A spray tank needs a threaded outlet at its lowest point, from which the suction filter can be removed for cleaning.

Measured from the tank's underside, downward:
- The tank is HDPE, 3.2 mm thick, flat there, with a 50 mm hole.
- The outlet's sealing end is 18 mm down.
- A hand-tightened nut, M56 x 3 with a 13 mm skirt, clamps the filter's flange against that end. The flange is 52.4 mm across; its gasket is 52 mm outside and 35 mm inside.
- The filter's basket, 35 mm across, goes up through the outlet into the tank.
- The pumps below hang from their own brackets, so only the nut's pull and about 0.3 m of liquid load the outlet.
- The joint with the tank must be permanent and leak-tight against pesticides and fertiliser.
- 4,000 a year.

HDPE is hard to glue but welds well to itself, so the neck is HDPE too and is spin-welded to the tank. That settles a round part: a 3 mm spigot centres it in the 50 mm hole, and a flat shoulder from 50 to 56 mm gives the weld a 3 mm wide ring.

It is injection-moulded as a plain ring, with a bore of about 46 mm. That leaves over 5 mm round the filter's basket, and an end face that bears on the outer 3 mm of the gasket. The wall is about 5 mm, so some 3.2 mm remains under the 1.8 mm deep thread.

The thread is chased on a lathe after moulding. At 4,000 a year this avoids a mould with split or unscrewing parts, and leaves no parting line across the thread. A bevel at the free end starts the nut.

The model, in CadQuery:

```python
"""Sump neck, spin-welded to the tank. Drawn upside down: z = 0 is its free end, and the tank's underside is at z = -18."""

import cadquery as cq

SUMP_D = 56
SUMP_Z = 102
SUMP_SPIGOT = 50
TANK_BOTTOM = 120

r, spigot, foot = SUMP_D / 2, SUMP_SPIGOT / 2, SUMP_Z - TANK_BOTTOM

# A profile of (radius, z) revolved about z.
neck = (
    cq.Workplane("XZ")
    .polyline([
        (r - 1.8, 0),
        (r - 0.15, -1.8),
        (r, foot),
        (spigot, foot),
        (spigot - 0.1, foot - 3),
        (spigot - 2.2, foot - 3),
        (spigot - 2, 0),
    ])
    .close()
    .revolve(360, (0, 0, 0), (0, 1, 0))
)

result = neck
```
